Needed 200,000 times a year, this cover closes a servo's gear room, holds the upper shaft ends and mounts the servo by four grommets on 49 x 10 mm, in 4.6 mm holes with 3 mm slots open to the ends. Heights run from the servo's base, x from mid-case: it lands at 24.4 on a case with a 39.5 x 18.5 mm lip, 0.6 high, whose six crush ribs stand 0.14 mm proud to centre it without play, and 1.7 mm screws at (±17.9, ±7.4) reach 30.4; at x -10.3 a 10 mm bearing spans 32.9 to 35.4 above a 17.5 mm wheel with its top at 29.7, and their 6 mm shaft runs out through the cover; at x 1.7 a 4 mm bush starts at 32.2 and its 2 mm pin ends at 34.1, above a 14.8 mm wheel that spans 30 to 32; and at x 10.7 a 1.5 mm pin ends at 33.8, above a gear with its top at 32. A 2.5 mm stop pin, 5.7 mm from the first axis and reaching 32.2, must be caught 95 degrees either side of -x, against 223 N in damp air.

The cover takes bearing, stop and mounting loads at once, so it is moulded in PA6-GF30, which loses strength in damp air but still bears about 110 MPa by estimate. A straight-pull mould parts under the tabs.

Walls are 1.1 mm, thinned to about 0.8 mm beside the 17.5 mm wheel and 0.55 mm at the rebate, and the outside steps up where something stands beneath. A platform at 34.6 mm covers the gears, a lobe leaves 0.8 mm over the end of the 2 mm pin, and two rings rise to 36.6 mm to close over the bearing.

The stop is the hard point. Each lug is 1.8 mm thick and cupped 0.75 mm round the pin, to spread the 223 N. Behind it a buttress runs on as a 1.4 mm strut into the side wall; without that the roof would bend under the lug.

The tabs are 2.5 mm thick, each with a rib that rises toward the end wall. The screws form their own threads in 1.35 mm pilots in the corner posts.

CAD program (FreeCAD, mm):

```python
"""Top cover."""

import math
import FreeCAD as App
import Part
from FreeCAD import Vector

OUT_X = -10.3
OUT_TO_A, A_TO_B = 12.0, 9.0  # centre distances
A_X = OUT_X + OUT_TO_A
B_X = A_X + A_TO_B  # pin B
STOP_ANGLE = 95
CORNER_R = 1.0
WALL, DRAFT, INSIDE_R = 1.1, 0.5, 0.3
CHAMFER = 0.3
LEAD_IN = 0.15
TOP_SEAM = 24.4
TOP_LIP_H = 0.6  # low, as the output wheel turns over it
TOP_REBATE = (39.7, 18.7)
POST_X, POST_Y, POST_R = 17.9, 7.4, 1.9
POSTS = [(i * POST_X, j * POST_Y) for i in (-1, 1) for j in (-1, 1)]
SCREW_HOLE = 2.0
SCREW_PILOT = 1.35
TOP_L, TOP_W, SHOULDER_Z, SHOULDER_R = 40.8, 19.8, 32.6, 0.4
PLATFORM_Z, PLATFORM_R, PLATFORM_W, PLATFORM_END, ARC_R = 34.6, 9.75, 18.0, 14.5, 6.4
FRAME_Z, FRAME_X, FRAME_W, FRAME_BAR, PANEL_Z, LOBE_R = 35.0, (2.0, 14.4), 17.7, 1.0, 34.7, 2.0
DIMPLE_X, DIMPLE_D, DIMPLE_DEPTH, GATE_D = 4.6, 3.3, 0.35, 1.2
RINGS = [(13.4, 36.0), (11.3, 36.6)]  # diameter, top
SHAFT_HOLE, STEP_R, BLEND_R = 6.3, 0.25, 0.2
TAB_SPAN, TAB_W, TAB_T, TAB_R, TAB_EDGE_R, TAB_BLEND_R = 54.7, 18.6, 2.5, 1.0, 0.15, 0.35
MOUNT_PITCH, MOUNT_D, MOUNT_SLOT = (49.0, 10.0), 4.6, 3.0  # standard servo mounting pattern
RIB_W, RIB_H = 1.2, 1.2
LUG_T, LUG_R, LUG_L, LUG_CUP, BUTTRESS_L = 1.8, 5.0, 4.15, 0.75, 4.0  # stop lugs
STRUT_ANGLE, STRUT_SPAN = 40, 17.8  # each buttress runs on aslant into the side wall
STRUT_T = LUG_T * math.cos(math.radians(STRUT_ANGLE))
WHEEL_ROOM = 0.25  # round the wheels
WHEEL_OUT = (0.5, 32, 0.6, 0.1)  # module, teeth, shift, topped; shift and topped in modules
PIN_A_D = 2.0
PIN_A_L = 13.8
PIN_B_D = 1.5
PIN_B_L = 7.8
PIN_A_Z, PIN_B_Z, PIN_FLOAT = 20.3, 26.0, 0.1  # the pins are needle rollers, whose lengths only go under size
END_FLOAT = 0.2
WHEEL_1_Z = 22.2
WHEEL_1_H = 1.0
PINION_1_H = 2.1
WHEEL_3_H = 2.0
PINION_3_H = 4.7
PINION_3_Z = WHEEL_1_Z + WHEEL_1_H + PINION_1_H
WHEEL_3_Z = PINION_3_Z + PINION_3_H
GEAR_TOP = WHEEL_3_Z + WHEEL_3_H + END_FLOAT
BUSH_D = 4.0
BUSH_H = 1.6
OUT_Z = 23.5
HUB_H = 1.8
WHEEL_OUT_H = 4.4
COLLAR_TOP = 9.4
BEARING_OD = 10.0
BEARING_W = 2.5
RELIEF_D, RELIEF_H = 8.4, 0.2  # keeps a shoulder off the inner ring
STOP_D = 2.5
STOP_R = 5.7
TOP_BEARING_Z = OUT_Z + COLLAR_TOP
LEAN = math.tan(math.radians(DRAFT))
Z_DIR = Vector(0, 0, 1)


def tip_r(module, teeth, shift, topped):
    return module * (teeth / 2 + 1 + shift - topped)


def outline(arcs, z, inset=0.0):
    """A closed wire at height z: arcs (x, y, radius, start angle, end angle), anticlockwise round the outline, joined by lines."""
    curves = []
    for x, y, r, start, end in arcs:
        r -= math.copysign(inset, end - start)
        angles = [math.radians(a) for a in (start, (start + end) / 2, end)]
        curves.append([Vector(x + r * math.cos(a), y + r * math.sin(a), z) for a in angles])
    edges = []
    for points, following in zip(curves, curves[1:] + curves[:1]):
        edges.append(Part.Arc(*points).toShape())
        if (following[0] - points[2]).Length > 1e-6:
            edges.append(Part.LineSegment(points[2], following[0]).toShape())
    return Part.Wire(edges)


def mirrored(arcs):
    """The same arcs on the other side of the x axis."""
    return [(x, -y, r, -end, -start) for x, y, r, start, end in reversed(arcs)]


def four_corners(corner):
    """The arcs of one corner, repeated in all four."""
    half = mirrored(corner) + corner
    return half + [(-x, -y, r, start + 180, end + 180) for x, y, r, start, end in half]


def prism(arcs, z, height, lean=0.0):
    """An outline drawn up from height z, narrowing by the lean."""
    if lean:
        return Part.makeLoft([outline(arcs, z), outline(arcs, z + height, height * lean)], True, True)
    return Part.Face(outline(arcs, z)).extrude(Vector(0, 0, height))


def round_top(shape, radius):
    """Fillet the highest edges."""
    top = max(v.Z for v in shape.Vertexes)
    return shape.makeFillet(radius, [e for e in shape.Edges if e.CenterOfMass.z > top - 0.01])


def drafted(arcs, z, height, end_r):
    """An outline drawn up, narrowing by the mould's draft, its far end rounded."""
    return round_top(prism(arcs, z, height, LEAN), end_r)


def revolved(points, x=0.0):
    """A round feature on an upright axis at x, from half its section: (radius, height) points."""
    half = [Vector(x + r, 0, z) for r, z in points]
    return Part.Face(Part.makePolygon(half + half[:1])).revolve(Vector(x, 0, 0), Z_DIR, 360)


def plan(length, width, radius=CORNER_R):
    """A rounded rectangle about the middle of the case."""
    return four_corners([(length / 2 - radius, width / 2 - radius, radius, 0, 90)])


def room_plan(length, width, post_r):
    """The inside of a case part, with a screw post in each corner."""
    r = INSIDE_R + 0.2
    return four_corners([
        (length / 2 - r, POST_Y - post_r - r, r, 0, 90),
        (POST_X, POST_Y, post_r, 270, 180),
        (POST_X - post_r - r, width / 2 - r, r, 0, 90),
    ])


def platform(z, height, inset=0.0, lean=0.0):
    """The raised part of the top cover: round over the output, straight over the 14.8 mm wheel, an arc about pin B."""
    r, half_w, end = PLATFORM_R - inset, PLATFORM_W / 2 - inset, PLATFORM_END - inset
    x, y = math.sqrt((r + 3) ** 2 - (half_w + 3) ** 2), half_w + 3
    turn = math.degrees(math.atan2(y, x))
    side = [(end - 0.4, half_w - 0.4, 0.4, 0, 90), (OUT_X + x, y, 3, 270, 180 + turn)]
    body = prism(side + [(OUT_X, 0, r, turn, 360 - turn)] + mirrored(side), z, height, lean)
    arc_r = ARC_R - inset
    # negative radii keep the seam inside the platform
    arc = revolved([(0, z), (-arc_r, z), (-arc_r + height * lean, z + height), (0, z + height)], B_X)
    return body.fuse(arc).removeSplitter()


def platform_blend():
    """The fillet round the platform's foot, as far as the shoulder is flat."""
    blend = prism(plan(2 * TOP_L, 2 * TOP_W), SHOULDER_Z - SHOULDER_R, SHOULDER_R)
    blend = blend.fuse(platform(SHOULDER_Z, 2 * BLEND_R)).removeSplitter()
    foot = [e for e in blend.Edges if abs(e.CenterOfMass.z - SHOULDER_Z) < 0.01
            and abs(e.CenterOfMass.x) < TOP_L / 2 and abs(e.CenterOfMass.y) < TOP_W / 2]
    blend = blend.makeFillet(BLEND_R, foot)
    return blend.common(prism(plan(TOP_L - 2.5 * SHOULDER_R, TOP_W - 2.5 * SHOULDER_R), SHOULDER_Z - BLEND_R, 2.5 * BLEND_R))


def pin_a_room():
    """A room along the whole of pin A; only its upper end cuts this cover, as the pocket behind the bush in which the pin's end stands free."""
    top, r = PIN_A_Z + PIN_A_L + PIN_FLOAT, PIN_A_D / 2 + 0.05
    return revolved([(0, PIN_A_Z), (r - 0.2, PIN_A_Z), (r, PIN_A_Z + 0.2), (r, top - 0.2), (r - 0.2, top), (0, top)], A_X)


def stop_lug(top, bottom):
    """A lug drawn down from the roof, narrowing by the draft, with the output axis at the origin and the stop pin on +x."""
    turn, slant = math.radians(180 + STOP_ANGLE), math.radians(STRUT_ANGLE)
    back = STOP_D / 2 + BUTTRESS_L

    def strut_end(x, y):
        reach = (-STRUT_SPAN / 2 - x * math.sin(turn) - y * math.cos(turn)) / math.sin(turn + slant)
        return x + reach * math.cos(slant), y + reach * math.sin(slant)

    inner = (LUG_R + LUG_T, back + LUG_T * math.tan(slant) - STRUT_T / math.cos(slant))
    corners = [
        (LUG_R, STOP_D / 2 - LUG_CUP),
        (LUG_R + LUG_L, STOP_D / 2 - LUG_CUP),
        (LUG_R + LUG_L, STOP_D / 2 + LUG_T),
        (LUG_R + LUG_T, STOP_D / 2 + LUG_T),
        inner,
        strut_end(*inner),
        strut_end(LUG_R, back),
        (LUG_R, back),
    ]
    upper = [Vector(x, y, top) for x, y in corners]
    inset = (top - bottom) * LEAN
    lower = []
    for before, point, after in zip(upper[-1:] + upper[:-1], upper, upper[1:] + upper[:1]):
        n1 = Z_DIR.cross((point - before).normalize())
        n2 = Z_DIR.cross((after - point).normalize())
        shift = (n1 + n2) * (inset / (1 + n1.dot(n2)))
        lower.append(Vector(point.x + shift.x, point.y + shift.y, bottom))
    loops = [lower, upper]
    for i in range(len(corners)):
        loops.append([lower[i - 1], lower[i], upper[i], upper[i - 1]])
    lug = Part.Solid(Part.Shell([Part.Face(Part.makePolygon(loop + loop[:1])) for loop in loops]))
    return lug.cut(Part.makeCone(STOP_D / 2 + inset, STOP_D / 2, top - bottom, Vector(STOP_R, 0, bottom)))


ceiling, roof = SHOULDER_Z - WALL, PLATFORM_Z - WALL
tab_top, seat_top = TOP_SEAM + TAB_T, TOP_BEARING_Z + BEARING_W + END_FLOAT
cover = drafted(plan(TOP_L, TOP_W), TOP_SEAM, SHOULDER_Z - TOP_SEAM, SHOULDER_R)
cover = cover.fuse(round_top(platform(SHOULDER_Z - 0.5, PLATFORM_Z - SHOULDER_Z + 0.5), STEP_R))
cover = cover.fuse(platform_blend()).removeSplitter()

# Label frame, with the lobe over pin A and the dimple
x = FRAME_X[0] - 0.6
y = math.sqrt((LOBE_R + 0.6) ** 2 - (x - A_X) ** 2)
turn = math.degrees(math.atan2(y, x - A_X))
side = [
    (FRAME_X[1] - 0.3, FRAME_W / 2 - 0.3, 0.3, 0, 90),
    (FRAME_X[0] + 0.3, FRAME_W / 2 - 0.3, 0.3, 90, 180),
    (x, y, 0.6, 0, turn - 180),
]
frame = prism(side + [(A_X, 0, LOBE_R, turn, 360 - turn)] + mirrored(side), PLATFORM_Z - 0.3, FRAME_Z - PLATFORM_Z + 0.3)
cover = cover.fuse(round_top(frame, 0.12)).removeSplitter()
cover = cover.cut(Part.makeBox(FRAME_X[1] - FRAME_X[0] - 2 * FRAME_BAR, FRAME_W - 2 * FRAME_BAR, 1,
                               Vector(FRAME_X[0] + FRAME_BAR, -FRAME_W / 2 + FRAME_BAR, PANEL_Z)))
dip = PANEL_Z - DIMPLE_DEPTH
cover = cover.cut(revolved([(0, dip + 0.15), (GATE_D / 2 - 0.1, dip + 0.15), (GATE_D / 2, dip), (DIMPLE_D / 2 - 0.3, dip),
                            (DIMPLE_D / 2 - 0.15, PANEL_Z), (0, PANEL_Z)], DIMPLE_X))

# Two stepped rings over the upper bearing
for diameter, top in RINGS:
    ring = Part.makeCylinder(diameter / 2, top - PLATFORM_Z, Vector(OUT_X, 0, PLATFORM_Z))
    cover = round_top(cover.fuse(ring).removeSplitter(), STEP_R)
    circles = [e for e in cover.Edges if isinstance(e.Curve, Part.Circle) and abs(e.Curve.Radius - diameter / 2) < 0.01]
    cover = cover.makeFillet(BLEND_R, [min(circles, key=lambda e: e.CenterOfMass.z)])

# Mounting tabs with open holes, blended into the end walls, and a rib on each
tabs = prism(plan(TAB_SPAN, TAB_W, TAB_R), TOP_SEAM, TAB_T)
for y in (-MOUNT_PITCH[1] / 2, MOUNT_PITCH[1] / 2):
    hole = Part.makeCylinder(MOUNT_D / 2, TAB_T, Vector(MOUNT_PITCH[0] / 2, y, TOP_SEAM))
    hole = hole.fuse(Part.makeBox(TAB_SPAN - MOUNT_PITCH[0], MOUNT_SLOT, TAB_T,
                                  Vector(MOUNT_PITCH[0] / 2, y - MOUNT_SLOT / 2, TOP_SEAM)))
    tabs = tabs.cut(hole).cut(hole.rotated(Vector(0, 0, 0), Z_DIR, 180))
cover = cover.fuse(round_top(tabs.removeSplitter(), TAB_EDGE_R))
wall = TOP_L / 2 - TAB_T * LEAN
blend_x, blend_y = wall + TAB_BLEND_R, TAB_W / 2 - 2 * TAB_EDGE_R
blend = Part.makeBox(2 * blend_x, 2 * blend_y, 2 * TAB_BLEND_R, Vector(-blend_x, -blend_y, tab_top - TAB_BLEND_R))
for x in (-blend_x, blend_x):
    blend = blend.cut(Part.makeCylinder(TAB_BLEND_R, 2 * blend_y, Vector(x, -blend_y, tab_top + TAB_BLEND_R), Vector(0, 1, 0)))
cover = cover.fuse(blend)
half = [(TAB_SPAN / 2 - TAB_EDGE_R, tab_top - 0.5), (TAB_SPAN / 2 - TAB_EDGE_R, tab_top + 0.05), (TOP_L / 2 - 0.3, tab_top + RIB_H)]
points = [Vector(x, -RIB_W / 2, z) for x, z in half + [(-x, z) for x, z in half[::-1]]]
ribs = Part.Face(Part.makePolygon(points + points[:1])).extrude(Vector(0, RIB_W, 0))
ribs = ribs.makeFillet(STEP_R, [e for e in ribs.Edges if e.CenterOfMass.z > tab_top and e.Length > 2 * RIB_W])
cover = cover.fuse(ribs).removeSplitter()

# Gear room, rebate and screw pilots
cover = cover.cut(drafted(room_plan(TOP_L - 2 * WALL, TOP_W - 2 * WALL, POST_R), TOP_SEAM, ceiling - TOP_SEAM, INSIDE_R))
cover = cover.cut(prism(plan(*TOP_REBATE, 0.5), TOP_SEAM, TOP_LIP_H))
room = tip_r(*WHEEL_OUT) + WHEEL_ROOM
cover = cover.cut(Part.makeCone(room + (ceiling - TOP_SEAM) * LEAN, room, ceiling - TOP_SEAM, Vector(OUT_X, 0, TOP_SEAM)))
cover = cover.cut(round_top(platform(ceiling, roof - ceiling, WALL, LEAN), INSIDE_R))
for x, y in POSTS:
    base = Vector(x, y, TOP_SEAM + TOP_LIP_H)
    cover = cover.cut(Part.makeCylinder(SCREW_PILOT / 2, ceiling - TOP_SEAM - TOP_LIP_H, base))
    cover = cover.cut(Part.makeCone(SCREW_HOLE / 2, SCREW_PILOT / 2, 0.35, base))
cover = cover.removeSplitter()

# Stop lugs, cupped to the pin and buttressed behind; a strut leads each one's load past the 14.8 mm wheel into the side wall
lug = stop_lug(roof, OUT_Z + HUB_H + WHEEL_OUT_H + 2 * END_FLOAT)
for side, shape in ((-1, lug.mirror(Vector(0, 0, 0), Vector(0, 1, 0))), (1, lug)):
    shape = shape.rotated(Vector(0, 0, 0), Z_DIR, 180 + side * STOP_ANGLE)
    cover = cover.fuse(shape.translated(Vector(OUT_X, 0, 0))).removeSplitter()

# Seats of the upper bearing, the bush and pin B, and room for the end of pin A
mouth, seat = TOP_BEARING_Z - 0.2, BEARING_OD / 2
cover = cover.fuse(Part.makeCylinder(seat + WALL + 0.1, roof - mouth, Vector(OUT_X, 0, mouth))).removeSplitter()
cover = cover.cut(revolved([(0, mouth), (seat + CHAMFER, mouth), (seat, mouth + CHAMFER), (seat, seat_top), (RELIEF_D / 2, seat_top),
                            (RELIEF_D / 2, seat_top + RELIEF_H), (SHAFT_HOLE / 2, seat_top + RELIEF_H),
                            (SHAFT_HOLE / 2, RINGS[1][1]), (0, RINGS[1][1])], OUT_X))
for x, bore, top in ((A_X, BUSH_D, GEAR_TOP + BUSH_H), (B_X, PIN_B_D, PIN_B_Z + PIN_B_L + PIN_FLOAT)):
    base = Vector(x, 0, GEAR_TOP)
    cover = cover.fuse(Part.makeCylinder(bore / 2 + WALL + 0.2, roof - GEAR_TOP, base)).removeSplitter()
    cover = cover.cut(Part.makeCylinder(bore / 2, top - GEAR_TOP, base))
    cover = cover.cut(Part.makeCone(bore / 2 + LEAD_IN, bore / 2, LEAD_IN, base))
cover = cover.cut(pin_a_room())

result = cover.removeSplitter()
Part.show(result)
```
